Bends upstream leave the water swirling, and a swirling jet breaks up early. This insert straightens the flow at the foot of a fire monitor's nozzle and also anchors the rod that holds the nozzle's baffle.

Datum: the insert's upstream end, z along the flow, mm. It sits in a recess of the barrel, 92.1 bore, which ends at z = 66 in a shoulder of 86 bore. The rod lies on the axis, 12.45 across. It has an 18 mm shoulder at z = 66, and an M12 lock nut, 18 across flats, pulls up at z = 0.

Flow is 30 L/s of clean water. Pressure on the baffle pulls the rod downstream with up to 4.4 kN, and the insert must pass that to the barrel's shoulder. Keep the water below 8 m/s here. Quantity: 300 a year.

The section is the same from end to end, so I extrude it in 6063-T6 and saw off lengths. A year's need is only some 20 m of profile, but the alternative is milling six deep windows in every piece. The profile carries stock outside and in its hole; outside, hole and front face are then cut in one chucking, so the rod stands true to the barrel.

Six vanes, 3 mm thick, join a 24 mm hub to a 3.5 mm outer ring. They leave about 4,650 mm² for the water, or 6.5 m/s. The full 66 mm of the recess goes into vane length, to take out the swirl.

The hub gives the nut and the rod's shoulder a full seat. The pull runs from hub through vanes to ring: 4,400 N over 6 × 3 × 66 mm² is under 4 MPa of shear. The ring then bears on the barrel's shoulder. Window corners are rounded to 2 mm.

CAD program (CadQuery, mm):

```python
"""Vane insert."""

import cadquery as cq

VANE_D = 92
VANE_L = 66
VANES = 6
VANE_T = 3
VANE_RING = 3.5
VANE_HUB = 24
STEM_BORE = 12.5


def vane_windows():
    sketch = (
        cq.Sketch()
        .circle(VANE_D / 2 - VANE_RING)
        .circle(VANE_HUB / 2, mode="s")
        .parray(VANE_D / 4, 0, 360, VANES)
        .rect(VANE_D / 2, VANE_T, mode="s")
        .reset()
    )
    return cq.Workplane("XY").placeSketch(sketch).extrude(VANE_L).edges("|Z").fillet(2)


body = (
    cq.Workplane("XY")
    .circle(VANE_D / 2)
    .circle(STEM_BORE / 2)
    .extrude(VANE_L)
    .edges(cq.selectors.RadiusNthSelector(-1))
    .chamfer(0.5)
)

result = body.cut(vane_windows())
```
